Service staff need a foothold on the side girder of a mobile crusher, 1,460 mm above the ground. The datum is a point at that height on the girder's upright web; distances run rearward from it.
- The part is carried by the web alone and should give a boot about 130 mm of depth.
- In front of the datum, the girder's top flange lies only 20 mm higher. From there it climbs rearward at 58°. It stands 70 mm out from the web.
- The web ends at a window 220 mm behind the datum. The window's rim stands 50 mm out from the web.
- A marker lamp sits on the web above, from 130 to 240 mm behind the datum. It stands 85 mm out, and its underside is 110 mm above the datum.
- A lashing eye stands below, from 10 to 180 mm behind the datum and 35 to 65 mm out from the web. Its top is 90 mm below the datum, and a chain must still reach it.
- Load: one person with tools, 1,500 N, also at the outer edge.
- Rain, dust and boots with mud.
- 40 a year.

What limits this step is the space: a lashing eye below, a window behind and a flange in front. One strip of S235, 130 x 10 mm, is cut, bent once and welded by its edge to the web.

The tread is 205 mm long and starts at the datum, just behind the low part of the flange. Its first 155 mm are flat, the rest is the bend. From 36 mm behind the datum on, flange and lamp leave at least 107 mm of height above its weld beads, enough for the toe of a boot. With 1,500 N at its outer edge, the flat plate alone sees 1,500 × 130 / (155 × 10² / 6) = 75 MPa.

From smooth plate a muddy boot can slip in the rain. The flat part of the tread therefore carries 30 short weld beads, 3 mm high and 24 mm apart, laid alternately along and across it. They are laid after bending but before the step is welded on, because the flange leaves no room for a torch above the front ones.

A boot on the rear corner loads only part of the flat 155 mm, so the rear end turns down into a leg that reaches 110 mm below the tread's top. The leg is welded upright to the web and supports the corner. Its weld runs down the front face, because the window's rim leaves no room for a torch behind it. It passes between eye and window, with 15 mm to each. The tread's underside stays 80 mm above the eye, which leaves the eye open from the side for the chain.

The bend has an outside radius of 50 mm, so the step has no sharp rear edge.

CAD program (build123d, mm):

```python
"""Frame step."""

import math
from build123d import *

BEND_RADIUS = 2  # inside, in thicknesses
FRAME_STEP_SECTION = [(0, 0), (205, 0, 50), (205, -110)]
FRAME_STEP_T, FRAME_STEP_LENGTH = 10, 130
FRAME_STEP_BEAD, FRAME_STEP_BEAD_HEIGHT = (20, 8), 3
FRAME_STEP_BEADS = [(18 + 24 * j, -20 - 24 * k, 90 * ((j + k) % 2)) for j in range(6) for k in range(5)]  # x, y and turn; all on the flat part


def outline(corners, mode=Mode.ADD):
    """A polygon; a corner (u, v, radius) is rounded."""
    edges, stops = [], []
    for before, corner, after in zip(corners[-1:] + corners[:-1], corners, corners[1:] + corners[:1]):
        here = Vector(*corner[:2])
        if len(corner) > 2 and corner[2]:
            back, on = (Vector(*before[:2]) - here).normalized(), (Vector(*after[:2]) - here).normalized()
            half = math.acos(back.dot(on)) / 2
            reach = corner[2] / math.tan(half)
            stops.append((here + back * reach, here + (back + on).normalized() * corner[2] * (1 / math.sin(half) - 1), here + on * reach))
        else:
            stops.append((here,))
    for stop, following in zip(stops, stops[1:] + stops[:1]):
        if len(stop) == 3:
            edges.append(Edge.make_three_point_arc(*stop))
        if (following[0] - stop[-1]).length > 1e-6:
            edges.append(Edge.make_line(stop[-1], following[0]))
    face = Face(Wire(edges))
    add(face if face.normal_at().Z > 0 else -face, mode=mode)


def strip(line, thickness):
    """The section of a bent sheet. One face follows the line, the metal lies to its left (right, if negative); a corner's third number is that face's radius."""
    points = [Vector(*p[:2]) for p in line]
    ways = [(b - a).normalized() for a, b in zip(points, points[1:])]
    face, back, t = [], [], abs(thickness)
    for corner, point, come, go in zip(line, points, ways[:1] + ways, ways + ways[-1:]):
        across = point + Vector(-come.Y - go.Y, come.X + go.X) * (thickness / (1 + come.dot(go)))
        turn = come.cross(go).Z * thickness
        radius = 0 if abs(turn) < 1e-9 else corner[2] if len(corner) > 2 else t * (BEND_RADIUS + (turn > 0))
        face.append((point.X, point.Y, radius))
        back.append((across.X, across.Y, radius and radius + (-t if turn > 0 else t)))
    outline(face + back[::-1])


with BuildPart() as part:
    with BuildSketch(Plane.XZ):
        strip(FRAME_STEP_SECTION, -FRAME_STEP_T)
    extrude(amount=FRAME_STEP_LENGTH)
    with BuildSketch():  # weld beads, for grip
        for x, y, turn in FRAME_STEP_BEADS:
            with Locations((x, y)):
                SlotOverall(*FRAME_STEP_BEAD, rotation=turn)
    extrude(amount=FRAME_STEP_BEAD_HEIGHT)

result = part.part
```
